Please design the middle of a track's idler wheel. It turns at 60 rpm on a fixed axle, in mud and water, and carries up to 970 N across the axle.

Measured from the wheel's middle plane:
- Two running discs, 12 mm thick with a 36 mm bore, sit on it with their inner faces at ±10 mm. Each has four 6.6 mm holes on a 72 mm circle, through which M6 bolts clamp the pair.
- Two sealed 6001 bearings (12 x 28 x 8 mm) have their outer faces at ±22 mm. A spacer 16 mm across runs between their inner rings.
- The belt's lugs pass between the discs and reach in to 63 mm from the axis.

100 a year.

Bearings, discs and lugs are all round the same axis, so this is a turned part. Acetal bar suits it: it hardly swells in water, doesn't rust, and the load is small. Half of 970 N on a 28 x 8 mm bearing seat is 2 MPa.

A flange 20 mm wide spaces the discs. It is 88 mm across, enough to hold the bolts on their 72 mm circle, and it ends 19 mm short of the lugs' tips, which leaves room for mud. On each side a 35.9 mm spigot centres a disc and reaches out to 22 mm.

The bearing seats are bored into the spigots, 8 mm deep and 0.08 mm under the bearing's size, because plastic needs more grip than metal. About 4 mm of wall remains round them. Between the seats the bore is 23 mm: a shoulder for the outer rings, and clear of the spacer. The four 6.6 mm holes are drilled in a jig.

The model, in FreeCAD:

```python
"""Idler hub."""

import math

import FreeCAD as App
import Part
from FreeCAD import Vector

M6_HOLE = 6.6
PLASTIC_GRIP = 0.08  # how much the bearing seats in plastics are under size
B6001 = (12, 28, 8)
DISC_T = 12
DISC_BORE = 36
DISC_BOLT_R = 36
STAR_T = 20
STAR_ARMS = 8
DISC_BOLT_ANGLE = 180 / STAR_ARMS
WHEELS_W = STAR_T + 2 * DISC_T
FLANGE_D = 88
RELIEF_D = 23


def seat_side(bearing, relief, width):
    """Half the section of a bore with a bearing seat at each end, from the top face down; each seat has a lead-in."""
    r, top, floor = (bearing[1] - PLASTIC_GRIP) / 2, width / 2, width / 2 - bearing[2]
    upper = [(r + 0.5, top), (r, top - 0.5), (r, floor), (relief / 2, floor)]
    return upper + [(x, -z) for x, z in reversed(upper)]


def mirrored(upper):
    """A half section that is alike at both ends, from the bottom face up."""
    return [(x, -z) for x, z in upper] + upper[::-1]


SPIGOT_D = DISC_BORE - 0.1

outside = [(SPIGOT_D / 2 - 0.5, WHEELS_W / 2), (SPIGOT_D / 2, WHEELS_W / 2 - 0.5), (SPIGOT_D / 2, STAR_T / 2), (FLANGE_D / 2, STAR_T / 2)]
section = [Vector(x, 0, z) for x, z in seat_side(B6001, RELIEF_D, WHEELS_W) + mirrored(outside)]
profile = Part.Face(Part.makePolygon(section + section[:1]))
part = profile.revolve(Vector(0, 0, 0), Vector(0, 0, 1), 360)

holes = []
for i in range(4):
    angle = math.radians(DISC_BOLT_ANGLE + i * 90)
    base = Vector(DISC_BOLT_R * math.cos(angle), DISC_BOLT_R * math.sin(angle), -WHEELS_W / 2)
    holes.append(Part.makeCylinder(M6_HOLE / 2, WHEELS_W, base))

result = part.cut(holes)
Part.show(result)
```
